The shell is the load-bearing tube of a prosthetic forearm. x runs from the elbow axis to the wrist; heights are toward the palm side from the centre line.

- Elbow brackets: four M4 threads, in faces 25.7 mm each side of the middle, at x = 44 (height -7) and x = 100 (height 0).
- Wrist ring: 45 mm, with lands at x = 175 to 184 and 212 to 219.
- Load: 170 N at x = 398, up or down.
- Cosmetic cover outside, clear inside: 80.6 × 73.6 mm at x = 40, 62.6 × 60.6 at 130, 51 at 219. One 2.2 mm tapping screw holds it, in the middle of the back at x = 147. Near the wrist it is open on the palm side and slotted on both flanks.
- Hatch, 60 × 38 mm, palm side, centred at x = 121, on a 1.5 mm gasket squeezed to 1 mm; two 2.2 mm tapping screws, at x = 96.5 and 145.5.
- Charging socket in an M8 bush, 10 × 6 mm, back of the lateral side, x = 128.
- Unlock shaft, 5 mm, medial at x = 34, height -15.5, with a 16 mm knob on an 8 mm neck, the knob's underside 35.5 mm from the middle. The shell slides on past the shaft from the wrist.
- Rain enters at the elbow and must drain.
- 120 a year.

An oval, tapering tube with pads, ledges and bosses inside suits nylon powder printing in PA12; it is painted. The wall is 2.4 mm and keeps 0.3 mm from the cover.

At the elbow, 170 N × 354 mm over the 56 mm between the screws puts 1,075 N on the front pair, 540 N each. The shell thickens there into pads with 5.9 mm under each screw head, so a screw bears at 540 / (4 × 5.9) = 23 MPa.

At the wrist the shell thickens again into lands bored 45.4 mm, for a bonded ring. The front land takes about 1,030 N on 45 × 7 mm, or 3 MPa. Two ring ribs stiffen the tube toward the wrist.

The hatch lies in a rebate with a 2.5 mm ledge. The knob's 16.6 mm recess cuts through the wall and runs out at the elbow's end. The unlock shaft ends inside the wall, so the shell slides past it, and the knob goes on afterwards. Water runs through gaps in the ribs to four 3 mm drains just behind the wrist ring. Those in the palm side and the flanks empty the shell only while the arm hangs: with the elbow bent and the wrist low, the back lies lowest, and without a drain there about 12 mm of water would stand. So the fourth drain and its rib gaps lie 5 mm to the medial side of the middle of the back, clear of the cover screw's boss, and less than 0.5 mm of water stays. The cover is closed there: its designer is asked for a 5 mm hole over this drain, at x = 173 and 6 mm to the medial side of the middle. Without that hole the water has only the 0.3 mm gap under the cover to leave by.

CAD program (CadQuery, mm):

```python
"""Forearm shell."""

import math
import cadquery as cq

AXIS_Z = 8                      # the elbow axis lies this far to the volar side of the forearm's centre line
CLEARANCE = {1.6: 1.8, 2: 2.4, 2.5: 2.9, 3: 3.4, 4: 4.5, 5: 5.5}
BOND_PLAY = 0.4                             # on a diameter that is bonded into a printed piece


def polar(r, angle, centre=(0, 0)):
    return centre[0] + r * math.cos(math.radians(angle)), centre[1] + r * math.sin(math.radians(angle))


def rod(d, start, end, plane="XY"):
    return cq.Workplane(plane).workplane(offset=start).circle(d / 2).extrude(end - start)


def block(x0, x1, y0, y1, z0, z1):
    return cq.Workplane("XY").box(x1 - x0, y1 - y0, z1 - z0, centered=False).translate((x0, y0, z0))


FORE_ROWS = ((-20, 46, -42, 39, 2.8, 0), (40, 43, -41, 38, 2.8, 0), (80, 39, -37, 37, 2.4, 0), (130, 34, -32, 34, 2.2, 0),
             (180, 30, -29, 30, 2, 0), (224, 28, -28, 28, 2, 0))
COVER_WALL = 2.7
COVER_GAP = 0.3
SHELL_WALL = 2.4
SHELL_END = 219
SHELL_MOUTH, CROOK_SLOPE = ((29, -46), (27, -20), (36, 22)), 27


def row_at(rows, x):
    """The section at x, on a curve through the rows that never overshoots them."""
    k = max(i for i in range(len(rows) - 1) if i == 0 or rows[i][0] <= x)
    rates = [[(v - u) / (b[0] - a[0]) for u, v in zip(a, b)] for a, b in zip(rows, rows[1:])]
    slopes = [rates[0], *([2 * p * q / (p + q) if p * q > 0 else 0 for p, q in zip(a, b)] for a, b in zip(rates, rates[1:])), rates[-1]]
    h = rows[k + 1][0] - rows[k][0]
    t = (x - rows[k][0]) / h
    return [(1 + 2 * t) * (1 - t) ** 2 * a + t * (1 - t) ** 2 * h * p + t * t * (3 - 2 * t) * b + t * t * (t - 1) * h * q
            for a, b, p, q in zip(rows[k], rows[k + 1], slopes[k], slopes[k + 1])]


def skin_point(rows, x, angle, inset=0.0):
    """The point of the skin at x, angle degrees from the top toward the lateral side."""
    _, half, low, high, n, mid = row_at(rows, x)
    up, out = math.cos(math.radians(angle)), math.sin(math.radians(angle))
    tall = (high - mid if up > 0 else mid - low) - inset
    r = (abs(out) ** n + abs(up) ** n) ** (-1 / n)
    return cq.Vector(x, -(half - inset) * r * out, mid + tall * r * up)


def skin_plane(rows, x, angle, inset=0.0):
    """The plane that touches the skin there, its normal outward and its x along the limb."""
    along = skin_point(rows, x + 0.5, angle, inset) - skin_point(rows, x - 0.5, angle, inset)
    around = skin_point(rows, x, angle + 0.5, inset) - skin_point(rows, x, angle - 0.5, inset)
    return cq.Plane(skin_point(rows, x, angle, inset), along, around.cross(along))


def skin_section(rows, x, inset):
    points = [skin_point(rows, x, angle, inset) for angle in range(0, 360, 20)]
    return cq.Wire.assembleEdges([cq.Edge.makeSpline(points, periodic=True, parameters=list(range(len(points) + 1)))])


def skin(rows, inset=0.0, past=0.0, sections=12):
    """The smooth solid through the rows, inset all round, and running past both ends."""
    first, last = rows[0][0] - past, rows[-1][0] + past
    wires = [skin_section(rows, first + (last - first) * k / (sections - 1), inset) for k in range(sections)]
    return cq.Workplane(obj=cq.Solid.makeLoft(wires))


JACK = skin_plane(FORE_ROWS, 128, 120)
JACK_THREAD = 8
JACK_BUSH = (10, -9.4, -3.4)
HATCH_LEDGE = 2.5
FORE_SCREWS = [skin_plane(FORE_ROWS, 147, 180)]
SCREW_BOSS = 8


def knob_plane():
    """Square to the axis of the elbow's unlock knob, on the medial side."""
    return cq.Plane((CAM_AT[0], 0, AXIS_Z - CAM_AT[1]), (1, 0, 0), (0, 1, 0))


BRACKET_T, LATERAL_BRACKET, MEDIAL_BRACKET = 4, -24.5, 20.5     # each bracket's lateral face
CAP_FACE = MEDIAL_BRACKET + BRACKET_T
UNLOCK_ANGLE = 35
CAM_R = 41
KNOB_D = 16
KNOB_NECK = 8
KNOB_A = 35.5
CAM_AT = polar(CAM_R, UNLOCK_ANGLE)
BRACKET_BOSS = (10, 1.2)
SHELL_BOLTS = ((44, 15), (100, 8))
SHELL_SEAT, SHELL_RIBS = 5.9, (146, 160)                        # screw seats from the brackets' bosses; ring ribs
SHELL_SKIN = COVER_WALL + COVER_GAP
DRAIN_X, DRAIN_D, DRAIN_ANGLES = 173.3, 3, (0, 115, 192, 245)   # the one at 192 drains the back, beside the cover screw's boss
HATCH_X, HATCH, HATCH_PAD = 121, (60, 38, 10), (5.2, 3.6)       # length, width, corner; its pads set the gasket's squeeze
HATCH_GAP = 1
HATCH_FRAME = 1.6
HATCH_SCREWS = [skin_plane(FORE_ROWS, HATCH_X + side * (HATCH[0] / 2 - 5.5), 0, SHELL_SKIN) for side in (-1, 1)]


def hatch_prism(inset=0.0):
    length, width, corner = HATCH
    return (
        cq.Workplane("XY")
        .box(length - 2 * inset, width - 2 * inset, 30, centered=(True, True, False))
        .edges("|Z").fillet(corner - inset)
        .translate((HATCH_X, 0, 15))
    )


COLLAR_D = 45
COLLAR_A = 175
WRIST_RELIEF = (36, 184, 212)

outer, ledge = SHELL_SKIN, SHELL_SKIN + SHELL_WALL + HATCH_GAP
faces = ((LATERAL_BRACKET - BRACKET_BOSS[1], -1), (CAP_FACE + BRACKET_BOSS[1], 1))
hatch_bosses = [rod(10, -SCREW_BOSS, 1, plane=at) for at in HATCH_SCREWS]

# the rebate for the hatch, the opening inside its ledge, and the seats of its pads
hatch_rebate = hatch_prism().cut(skin(FORE_ROWS, ledge, 1))
hatch_opening = hatch_prism(HATCH_LEDGE)
for boss in hatch_bosses:
    hatch_opening = hatch_opening.cut(boss)
hatch = [hatch_rebate, hatch_opening, *(rod(HATCH_PAD[0] + 0.6, -HATCH_PAD[1], 2, plane=at) for at in HATCH_SCREWS)]
hatch_frame = hatch_prism(-HATCH_FRAME).cut(skin(FORE_ROWS, ledge + HATCH_FRAME, 1))
gutters = [block(0, DRAIN_X, -DRAIN_D / 2, DRAIN_D / 2, 0, 50).rotate((0, 0, 0), (1, 0, 0), angle) for angle in DRAIN_ANGLES]

# the room inside the shell, less everything that stands in it
cavity = skin(FORE_ROWS, outer + SHELL_WALL, 1)
for face, side in faces:                                            # pads that bear on the brackets, and ribs that clear them
    (x0, y0), (x1, y1) = SHELL_BOLTS
    for x, y in SHELL_BOLTS:
        cavity = cavity.cut(block(x - 6, x + 6, *sorted((face, side * 50)), AXIS_Z - y - 6, AXIS_Z - y + 6))
    cavity = cavity.cut(block(x0, x1 + 25, *sorted((face + side * 0.5, side * 50)), -4, -2))
for x in SHELL_RIBS:
    rib = rod(90, x, x + 2, plane="YZ").cut(rod(44, x - 1, x + 3, plane="YZ"))
    for gutter in gutters:
        rib = rib.cut(gutter)
    cavity = cavity.cut(rib)
cavity = (
    cavity.cut(hatch_frame)
    .cut(rod(90, COLLAR_A, WRIST_RELIEF[1], plane="YZ"))
    .cut(rod(90, WRIST_RELIEF[2] - 4, 230, plane="YZ"))
    .cut(rod(14.5, JACK_BUSH[1] - 1, 0, plane=JACK))
)
for boss in [*hatch_bosses, *(rod(6.5, -SCREW_BOSS, 0, plane=at) for at in FORE_SCREWS)]:
    cavity = cavity.cut(boss)

shell = (
    skin(FORE_ROWS, outer)
    .cut(cavity)
    .cut(rod(COLLAR_D + BOND_PLAY, COLLAR_A - 1, 230, plane="YZ"))
    .cut(block(SHELL_END, 240, -60, 60, -60, 60))
)

mouth = [*SHELL_MOUTH, polar(50, CROOK_SLOPE, SHELL_MOUTH[-1]), (-40, 46), (-40, -46)]
shell = shell.cut(cq.Workplane("XZ").polyline(mouth).close().extrude(60, both=True))

# the unlock knob's neck, the slot it enters by, and the knob's recess
shell = (
    shell.cut(rod(KNOB_NECK + 1, 28, 50, plane=knob_plane()))
    .cut(cq.Workplane(knob_plane()).workplane(offset=28).moveTo(-10, 0).rect(20, KNOB_NECK).extrude(22))
    .cut(rod(KNOB_D + 0.6, KNOB_A - 0.4, 50, plane=knob_plane()))
)

for face, side in faces:
    for x, y in SHELL_BOLTS:
        at = cq.Plane((x, face, AXIS_Z - y), (1, 0, 0), (0, side, 0))
        shell = shell.cut(rod(CLEARANCE[4], -1, 20, plane=at)).cut(rod(8.2, SHELL_SEAT, 25, plane=at))

shell = shell.cut(rod(JACK_BUSH[0] + BOND_PLAY, JACK_BUSH[1], 0, plane=JACK)).cut(rod(JACK_THREAD + 0.4, -14, 0, plane=JACK))
for tool in hatch:
    shell = shell.cut(tool)
for at in FORE_SCREWS + HATCH_SCREWS:
    shell = shell.cut(rod(1.75, -9, 0, plane=at))
for angle in DRAIN_ANGLES:
    shell = shell.cut(rod(DRAIN_D, -SHELL_WALL - 1, 1, plane=skin_plane(FORE_ROWS, DRAIN_X, angle, outer)))

result = shell
```
